Three doors of a compressor cabinet are trays of 1.2 mm steel sheet, 544 x 1,214 mm and 24 mm deep, and their large flat faces must neither drum nor bow when the machine runs at 75 dB(A) or people pull on the latches. The member that prevents this runs up the middle of the door's inside, where sound foam begins 25 mm to either side of the centre line and the seats of the level seals leave 1,164 mm between top and bottom. It sees hand forces only, in dusty air of up to 40 °C, and 900 a year are needed.

A flat 1.2 mm sheet 544 mm wide has a second moment of area of only 544 x 1.2³ / 12 = 78 mm⁴. Folding the same 1.2 mm DC01 into a channel 50 mm wide and 22.8 deep gives about 5,600 mm⁴ before the door's own sheet is counted, for little weight.

The channel is laser-cut, folded twice and welded to the door with its open side against the sheet, so the two form a closed box. It splits the face into two narrower fields, which are harder to set drumming. Door and channel are then powder-coated together.

Its width just fills the strip between the foam sheets, and their edges can be laid along it. With the door's sheet the depth comes to 24 mm, level with the rim. The length of 1,163 mm leaves 0.5 mm at each end to the seal seats.

The part in OpenSCAD (millimetres):

```openscad
// Stiffener.

$fn = 96;

HEIGHT = 1360;
DECK = 95;
ROOF_H = 45;
EAVES = HEIGHT - ROOF_H;
POST_H = EAVES - DECK;
PANEL_T = 1.2;
PANEL_DEPTH = 24;
PANEL_LIP = 25;
GAP = 3;
DOOR_H = POST_H - 2 * GAP;
STIFFENER_W = 50;
FOAM_H = DOOR_H - 2 * PANEL_LIP - 1;

eps = 0.01;

// The middle of the sheet; the inside radius is one thickness.
side = (STIFFENER_W - PANEL_T) / 2;
top = PANEL_DEPTH - 1.5 * PANEL_T;
bend = 1.5 * PANEL_T;

// The area under the folded sheet, d outside its middle, down to y = -below.
module arch(d, below = 0) {
    hull() {
        for (x = [-1, 1] * (side - bend))
            translate([x, top - bend])
                circle(r = bend + d);
        translate([-side - d, -below])
            square([2 * (side + d), top - bend + below]);
    }
}

module stiffener() {
    rotate([90, 0, 0])
        linear_extrude(height = FOAM_H, center = true)
            difference() {
                arch(PANEL_T / 2);
                arch(-PANEL_T / 2, below = eps);
            }
}

stiffener();
```
